This shaft takes the drive from a bevel gear inside a sealed body out to a sleeve coupling in the wet. It turns at 54 rpm with up to 12.5 N m.

Positions run outward from the gear hub's inner face:
- gear hub, 0 to 14.5 mm, bore 12 mm with a 4 mm keyway; it must not creep inward
- loose thrust ring, 14.5 to 16 mm
- two 6001 bearings, bore 12 mm, at 16 to 24 and 31.5 to 39.5 mm, pressed on from the gear's end
- loose spacer between their inner rings, 24 to 31.5 mm
- twin-lip seal for a 15 mm shaft, 41 to 48 mm
- floating sleeve, 146 to 174 mm, bore 12 mm, 4 mm keyway; the next shaft starts at 160.5 mm

There is 8 mm of free room inboard of the gear. Outside the seal is sewage at up to 1 bar. We need 60 a year.

The shaft must carry torque through two keys, locate two bearings and give a seal a track that lasts in grit. I turn it from 316, 162 mm long.

The 12 mm journal runs through gear and bearings to a shoulder at the outer bearing's far face. Behind the 2.5 mm deep keyway a 9.5 mm core remains: 16 × 12,500 / (π × 9.5³) = 74 MPa in shear. A circlip groove, 11.5 mm across, lies just inboard of the gear hub and stops it creeping.

Past the shoulder comes a 15 mm track, ground and hard chromed. From there the shaft keeps its 15.875 mm bar size, which saves turning the long middle.

The track's lead-in starts at 14.2 mm, but a 15 mm seal wants about 13 mm, so this edge could cut lips that are pushed over it. A 13 mm lead-in would leave the bearing a shoulder 0.5 mm high, where it wants 1 mm. The seal therefore goes on last, from the coupling's end, over a taper sleeve that covers the empty keyway and the bar's edge, and then along the greased bar. The bar's other edge, beside the track, is rounded to 0.3 mm and polished, so that the lips slide down onto the track unharmed.

The coupling seat is 11.96 mm across, so the sleeve slides on. Its shoulder limits the sleeve's float. The shaft ends 1 mm short of the next one. Both keyways run out at the shaft's ends and are milled slightly narrow to hold their keys.

The model, in OpenSCAD:

```openscad
// Inner half shaft, along z from its gear end. The gear hub's inner face, from which the brief measures, lies at z = 2.5.

$fn = 96;

LEAD = 0.4;
LIP_ROUND = 0.3;  // on the bar's edge beside the track, polished: the seal's lips slide over it from the coupling's end
SLIP = 0.04;  // off a shaft's diameter
PRESS = 0.03;  // off a keyway's width
KEY_W = 4;
KEYWAY = 2.5;  // DIN 6885: depth in the shaft
JOURNAL = 12;
SEAL_JOURNAL = 15;
SHAFT_D = 15.875;
FRAME_IN = 50;
BODY_W = FRAME_IN;
MOTOR_X = 19;
BEVEL_FRONT = 9;
SPIGOT_L = 7;
HOUSING_CLIP = 24.5;  // where the DIN 472 groove begins
INNER_SHAFT_X = 25.5;
JOINT_X = 188;
COUPLING_L = 28;

length = JOINT_X - 0.5 - INNER_SHAFT_X;
clip = MOTOR_X + BEVEL_FRONT - INNER_SHAFT_X;
shoulder = BODY_W - SPIGOT_L + HOUSING_CLIP - INNER_SHAFT_X;
key = 10;

j = JOURNAL / 2;
bar = SHAFT_D / 2;
seat = length - COUPLING_L / 2 + 0.3;

// A milled keyway, P9, on the +x side of a shaft along z.
module keyseat(d, width, zs) {
    w = width - PRESS;
    hull()
        for (z = [zs[0] + w / 2, zs[1] - w / 2])
            translate([d / 2 - KEYWAY, 0, z])
                rotate([0, 90, 0])
                    cylinder(d = w, h = width);
}

difference() {
    rotate_extrude()
        polygon(concat(
            [
                [0, 0], [j - LEAD, 0], [j, LEAD],
                [j, clip - 1.1], [5.75, clip - 1.1], [5.75, clip], [j, clip],
                [j, shoulder], [SEAL_JOURNAL / 2 - LEAD, shoulder], [SEAL_JOURNAL / 2, shoulder + 1],
                [SEAL_JOURNAL / 2, shoulder + 10]
            ],
            [for (a = [-90 : 7.5 : 0])
                [bar - LIP_ROUND + LIP_ROUND * cos(a), shoulder + 10 + LIP_ROUND + LIP_ROUND * sin(a)]],
            [
                [bar, seat], [j - SLIP / 2, seat],
                [j - SLIP / 2, length - LEAD], [j - LEAD, length], [0, length]
            ]
        ));
    keyseat(JOURNAL, KEY_W, [-4, clip + key + 2]);
    keyseat(JOURNAL, KEY_W, [length - 13, length + 4]);
}
```
